The exhaust of a turbomolecular pump leaves through a short pipe on the side of its base. Design this stub for 400 pumps a year. Measure from the flat on the base and the port's axis.

- Base: outlet bore 38 mm; pilot bore 41 mm, 5.5 deep. Round the pilot's mouth is a recess 49 mm across and 2.3 deep, with an O-ring of 41 × 3 mm that needs an inner wall and a lid.
- Four claws press the stub down with 1.7 kN each. Their toes bear 5 mm above the flat and reach in to 23 mm radius. Their screw heads end 17 mm above the flat.
- Backing line: KF40 to ISO 2861. Its hinged clamp reaches 6 mm behind the sealing face and is closed by hand.

Inside is nitrogen, argon, helium or hydrogen at up to 2 mbar. The line may bend the stub with 70 N m.

Everything on this stub is round, so it is turned from 304 bar in one piece, with no weld to leak. Stainless steel also keeps its sealing faces through many changes of the clamp.

At the base end a spigot, 40.9 mm across and 5 long, centres the stub and forms the inner wall of the O-ring's groove. The foot above it is 55 mm across, so it covers the 49 mm recess and lands on metal outside it. It is 5 mm thick to meet the claws' toes, and needs no bolt holes.

The bore stays at 38 mm all the way, so it doesn't throttle the gas. The pipe is 43 mm outside, 1.5 mm clear of the toes. Under 70 N m its 2.5 mm wall bends with 70,000 / 3,045 = 23 MPa.

The outer end has the KF40 profile: 55 mm across, a 3 mm rim, a 15° back and a recess of 41.2 × 2.5 mm. At a length of 40 mm, 17 mm remain between screw heads and clamp.

CAD program (build123d, mm):

```python
"""Foreline stub."""

from math import radians, tan
from build123d import *

EDGE = 0.3
PLAY = 0.05
PORT_SPIGOT_R = 20.5
PORT_SPIGOT_L = 5
FORELINE_D = 38
STUB_L, STUB_R, STUB_FOOT_T = 40, 21.5, 5
KF_R = 27.5
KF_RIM = 3
KF_TAPER = 15
KF_RECESS_R = 20.6
KF_RECESS_H = 2.5


def turned(*corners, foot=0, edge=EDGE):
    """Revolves a half section, given anticlockwise as (radius, height) or (radius, height, fillet); outside corners are chamfered."""
    points = [Vector(c[0], c[1] - foot) for c in corners]
    with BuildPart() as body:
        with BuildSketch(Plane.XZ) as section:
            Polygon(*points, align=None)
            for corner, before, point, after in zip(corners, points[-1:] + points, points, points[1:] + points):
                vertex = section.vertices().sort_by_distance(point)[0]
                come, go = (point - before).normalized(), (after - point).normalized()
                if len(corner) == 3:
                    fillet(vertex, corner[2])
                elif edge and point.X > 0 and come.cross(go).Z > 0.999:
                    chamfer(vertex, edge)
        revolve(axis=Axis.Z)
    return body.part


def kf_back(r):
    """Thickness of a KF flange at a radius."""
    return KF_RIM + (KF_R - r) * tan(radians(KF_TAPER))


bore_r, spigot_r = FORELINE_D / 2, PORT_SPIGOT_R - PLAY

result = turned((bore_r, -PORT_SPIGOT_L), (spigot_r, -PORT_SPIGOT_L), (spigot_r, 0), (KF_R, 0), (KF_R, STUB_FOOT_T), (STUB_R, STUB_FOOT_T),
              (STUB_R, STUB_L - kf_back(STUB_R)), (KF_R, STUB_L - KF_RIM), (KF_R, STUB_L), (KF_RECESS_R, STUB_L),
              (KF_RECESS_R, STUB_L - KF_RECESS_H), (bore_r, STUB_L - KF_RECESS_H))
```
